- Swinging handle for desk drawers, pulled with two or three fingers and hanging flat when let go.
- It pivots between two brass balls, 12 mm across, at 96 mm centres. Each has a blind eye 4 mm in diameter and 7 deep, facing the other. The axis stands 14.5 mm out from the drawer's face.
- The balls are put on from the two ends, so the handle can be one piece.
- On the shallowest drawer the rail below begins 40.5 mm under the axis, and the handle should hang above it.
- A drawer with its contents weighs 75 N; at a friction of 0.4 the pull is about 30 N.
- Traditional look, handled daily, indoors.
- 600 a year.

Fingers come first. The grip hangs 34 mm below the pivots and is 53 mm wide inside, enough for two or three of them. A 7 mm round rod is comfortable and stands 11 mm clear of the drawer's face. With the bead at its middle the bail reaches 39 mm down, just above the rail.

Each end has a pin 3.6 mm in diameter and 5 long, loose in the 4 mm eye so that the bail falls by its own weight. The shoulder behind it stops 0.3 mm short of the ball.

Taken as a straight bar over 96 mm, the rod sees 30 x 96/4 / 33.7 = 21 MPa, which is low for brass.

A bent rod would need its pins turned and its bead added. At 600 a year I have it investment cast in CC754S brass, in one piece, and polished.

The model, in CadQuery:

```python
"""Bail."""

import cadquery as cq

HANDLE = 96
BALL_D = 12
BAIL_D, BAIL_X, BAIL_DROP, BAIL_R, BAIL_PIN, BAIL_PIN_L = 7, 30, 34, (7, 14), 3.6, 5
BAIL_BEAD = [(4.5, 5), (8, 3.9), (9.5, 4.7), (11, 4), (15, 3.3)]  # (along, radius)
HANDS = (-1, 1)

shoulder, (r0, r1) = (HANDLE - BALL_D) / 2 - 0.3, BAIL_R

line = (
    cq.Workplane("XZ")
    .moveTo(-shoulder, 0)
    .lineTo(-BAIL_X - r0, 0)
    .tangentArcPoint((r0, -r0))
    .lineTo(-BAIL_X, -BAIL_DROP + r1)
    .tangentArcPoint((r1, -r1))
    .lineTo(BAIL_X - r1, -BAIL_DROP)
    .tangentArcPoint((r1, r1))
    .lineTo(BAIL_X, -r0)
    .tangentArcPoint((r0, r0))
    .lineTo(shoulder, 0)
    .wire()
)
p = cq.Workplane("YZ", origin=(-shoulder, 0, 0)).circle(BAIL_D / 2).sweep(line)

bead = (
    cq.Workplane("XY", origin=(0, 0, -BAIL_DROP))
    .polyline(
        [(-x, r) for x, r in BAIL_BEAD[::-1]]
        + BAIL_BEAD
        + [(BAIL_BEAD[-1][0], 0), (-BAIL_BEAD[-1][0], 0)]
    )
    .close()
    .revolve(360, (0, 0, 0), (1, 0, 0))
)
p = p.union(bead)

for k in HANDS:
    pin = cq.Workplane("YZ", origin=(k * shoulder, 0, 0)).circle(BAIL_PIN / 2).extrude(k * BAIL_PIN_L)
    p = p.union(pin)

result = p
```
